On the back of each stepper motor in a fraction collector, an angle sensor reads a disc magnet that turns with the shaft. This part carries the magnet, 6 mm in diameter and 2.5 thick, magnetised across its diameter. The shaft is steel, 5 mm in diameter, and sticks 2.5 mm out of the motor's rear face; measured from the shaft's end, the sensor's board lies 5.5 mm away. The magnet must run centred and must not touch the steel, which would draw off its field. It turns at up to 7.5 revolutions a second with almost no load. With two in each machine, 1600 a year are needed.

Centring two round parts on one axis is lathe work, so the cup is turned from 8 mm aluminium bar, with both bores on the same axis. Aluminium does not shunt the magnet's field.

One bore, 5.1 mm, goes 2 mm over the shaft and leaves 0.5 mm to the motor's face. The other, 6.1 mm, takes the magnet. The 0.1 mm in each is for glue, so either part can sit only 0.05 mm off centre.

A web of 0.8 mm between the bores keeps the magnet off the shaft's end. A 3 mm hole through it lets air and spare glue escape as the cup goes on the shaft. The shaft's end then closes the hole, so under the magnet it is only a pocket for spare glue, and the air must leave past the magnet's side. The magnet's glue therefore goes on the bore's wall in a few dots, not a full ring, and the magnet is pressed down until it seats.

The magnet's bore is 2 mm deep, so the magnet stands 0.5 mm proud and its face is 2.2 mm from the board. Both mouths have a 0.3 mm lead-in.

The model, in CadQuery:

```python
"""Magnet cup. Origin: on the shaft's end. It centres the magnet, and keeps it off the steel."""

import cadquery as cq

LEAD_IN = 0.3
SHAFT_D = 5
MAGNET_D = 6
CUP_D, CUP_SEAT, CUP_WEB, CUP_VENT, GLUE_PLAY = 8, 2, 0.8, 3, 0.1

shaft, magnet, r, top = (SHAFT_D + GLUE_PLAY) / 2, (MAGNET_D + GLUE_PLAY) / 2, CUP_D / 2, CUP_WEB + CUP_SEAT

result = (
    cq.Workplane("XZ")
    .polyline([
        (CUP_VENT / 2, 0),
        (shaft, 0),
        (shaft, LEAD_IN - CUP_SEAT),
        (shaft + LEAD_IN, -CUP_SEAT),
        (r, -CUP_SEAT),
        (r, top),
        (magnet + LEAD_IN, top),
        (magnet, top - LEAD_IN),
        (magnet, CUP_WEB),
        (CUP_VENT / 2, CUP_WEB),
    ])
    .close()
    .revolve(360, (0, 0, 0), (0, 1, 0))
)
```
